The hood of a machine housing swings on two weld-on hinges at the edge of a steel deck, and the deck alone is too thin to hold them. Design what backs them up.

Datum: the deck's outer lower edge, y along the edge. The deck is 6 mm thick and overhangs its frame by 110 mm. The hinge leaves are 40 mm long and start at y −300 and y 750. Each is 18 mm high, flush with the deck's top, so 12 mm of it hangs below the deck. Rows of air slots are cut through the deck along much of this edge, starting 25 mm inboard, and must stay open.

The hood weighs about 60 kg and a gas strut pushes on it with 700 N, so allow 0.7 kN at each hinge in any direction. Outdoors, painted surroundings. 12 a year.

Each leaf has only 6 mm of deck edge to be welded to, and the deck behind it is weakened by slots. The part must give the leaf a full face and stiffen that edge.

A 20 x 20 mm square bar of S355 does both. It is sawn to 1,110 mm and welded under the deck, flush with its edge, then painted with the frame. Its 20 mm height covers the 12 mm of leaf below the deck and leaves 8 mm for the weld. Its 20 mm width stops 5 mm short of the air slots.

Two short blocks would hold the leaves as well, but the slotted edge between them would stay soft and the hinges could twist out of line. The bar therefore runs through from y −310 to y 800, 10 mm past each leaf. It needs no holes and no machining.

The part in build123d (millimetres):

```python
"""Hinge pad. A bar from hinge to hinge, which also stiffens the deck's slotted edge."""

from build123d import *

HOOD_HINGES = (-300, 750)
HINGE_L = 40
HINGE_PAD = 20


def block(x, y, z, mode=Mode.ADD):
    """A box between two values on each axis."""
    with Locations((sum(x) / 2, sum(y) / 2, sum(z) / 2)):
        Box(abs(x[1] - x[0]), abs(y[1] - y[0]), abs(z[1] - z[0]), mode=mode)


with BuildPart() as pad:
    block((0, HINGE_PAD), (HOOD_HINGES[0] - HINGE_PAD / 2, HOOD_HINGES[1] + HINGE_L + HINGE_PAD / 2), (-HINGE_PAD, 0))

result = pad.part
```
